Design the guard that stops a finger reaching over the top of a busbar-mounted fuse switch to the live parts behind it. It also closes the rear of the unit's top cover.

- Datum: upper end of the unit's rear tray y = 0 (up positive), centreline x = 0, bars' front face z = 0 (forward positive).
- Rear tray: back face at z = 0.5, x ±124.7. Its own ribs on that face end at y = -25.
- Fixing: four 4.2 mm screws from behind, at x ±40.5 and ±116, y = -10.
- Top cover: open rear edge at z = 14, 249.4 mm wide, 35 mm high.
- Live steel hook: top at y = -26.5, rear face at z = -17. Keep the guard clear of it. Its screw ends at z = -21, at y = -40.5. Two more screws have their heads on its rear face, at y = -32; these are live too and reach z = -20.3.
- Warm air from three poles, centred on x = -81, 0 and 81, should also escape here.
- Indoor switchboard, 690 V; 20,000 a year.

Two jobs meet at one plate. I mould the guard in PA6-GF30 V0, with a 2.5 mm plate that laps 23.5 mm behind the tray. This takes in the four screws and stops 1.5 mm short of the tray's ribs.

From the plate a fin runs back across the full width to z = -24, 7 mm behind the hook's rear face and 3 mm behind the screw's tip. It stands 9 mm above the hook, and a gusset at each end stiffens it. A fin that ended at z = -20 would cover the hook but not its screws: the tip would stand 1 mm behind the fin's edge and the two heads 0.3 mm, where a finger that hangs straight down could touch them. A finger crooked forward beneath the fin could still reach the hook, so the bars must be dead before anyone reaches behind the unit.

Above the tray, the plate becomes the back of a shallow box, 35 mm high like the top cover. Its front edge ends at z = 13.7, which leaves 0.3 mm to the cover. Eighteen slots, 2.2 mm wide, let air out through the top wall. They run out at the front edge, so the two mould halves form them without slides. Small ears finish the upper corners.

The model, in CadQuery:

```python
"""Upper rear guard."""

import cadquery as cq

HALF = 124.7
HEIGHT = 306
WALL, DRAFT, PLAY = 2.5, 0.5, 0.3
ROOT = 1
PITCH = 81
POLES, BARRIERS, SIDES = (-PITCH, 0, PITCH), (-PITCH / 2, PITCH / 2), (-1, 1)
BASE_Y = (7, 266)
BACK_Z = 0.5
FLOOR_Z = 14
FIN_Z = -24  # 3 behind the tip of the hook's live screw
BACK_X, BACK_INSET, BACK_HOLE, LAP = (-116, *BARRIERS, 116), 10, 4.5, 23.5
HOOD_H = 35
VENT_ROWS = (17.5, 23, 28.5)


def prism(outline, z0, z1):
    """Extrudes an outline from z0 to z1, narrowing by the draft."""
    feature = outline.extrude(abs(z1 - z0), taper=DRAFT)
    if z1 < z0:
        feature = feature.mirror("XY")
    return feature.translate((0, 0, z0))


def pad(x0, x1, y0, y1, z0, z1):
    """A rectangular rib or pocket."""
    outline = cq.Workplane("XY").moveTo((x0 + x1) / 2, (y0 + y1) / 2).rect(abs(x1 - x0), abs(y1 - y0))
    return prism(outline, z0, z1)


def rear_guard(height, fin, ears):
    """Reach-round guard, with Y up from the rear tray's upper end."""
    back, lap = BACK_Z - WALL, -LAP

    def outline(y0):
        """The guard's outline with its two ears, from y0 outward."""
        return cq.Workplane("XY").polyline([
            (-HALF, y0), (HALF, y0),
            (HALF, height + ears), (HALF - 6, height + ears), (HALF - 14, height),
            (14 - HALF, height), (6 - HALF, height + ears), (-HALF, height + ears),
        ]).close()

    # Plate and walls
    room = outline(lap).offset2D(-WALL + 0.2, "intersection")
    guard = (
        prism(outline(0), BACK_Z, FLOOR_Z - PLAY)
        .union(prism(outline(lap), BACK_Z, back))
        .cut(prism(room, FLOOR_Z - PLAY, BACK_Z))
    )

    # Fin with a gusset at each end
    guard = guard.union(pad(-HALF, HALF, fin - WALL, fin, BACK_Z, FIN_Z))
    profile = (
        cq.Workplane("YZ")
        .polyline([(lap, back), (fin, back), (fin, FIN_Z), (fin - 5, FIN_Z)])
        .close()
        .extrude(HALF, both=True)
    )
    for s in SIDES:
        gusset = pad(s * HALF, s * (HALF - WALL), lap, fin, BACK_Z, FIN_Z)
        guard = guard.union(gusset.intersect(profile))

    # Inside corners: foot of the walls, upright corners in the ears, fin and gussets
    foot = guard.faces("+Z").faces("<Z").edges().filter(lambda e: e.Center().y > 0 and e.Length() > 3)
    upright = guard.edges(cq.selectors.BoxSelector(
        (-HALF, height + 1, BACK_Z + 1), (HALF, height + ears - 1, FLOOR_Z - 1)))
    under = guard.edges(cq.selectors.BoxSelector(
        (1 - HALF, fin - 6, FIN_Z + 1), (HALF - 1, fin + 1, BACK_Z - 1)))
    guard = guard.newObject(foot.vals() + upright.vals() + under.vals()).fillet(ROOT)

    # Screw holes
    guard = guard.cut(
        cq.Workplane("XY", origin=(0, 0, back))
        .pushPoints([(x, -BACK_INSET) for x in BACK_X])
        .circle(BACK_HOLE / 2)
        .extrude(WALL)
    )

    # Vents
    vents = (
        cq.Workplane("XY")
        .pushPoints([(x + s * row, height - WALL / 2) for x in POLES for row in VENT_ROWS for s in SIDES])
        .rect(2.2, WALL + 2)
    )
    return guard.cut(prism(vents, FLOOR_Z, 3))


result = rear_guard(HOOD_H, -15, HEIGHT - BASE_Y[1] - HOOD_H)
```
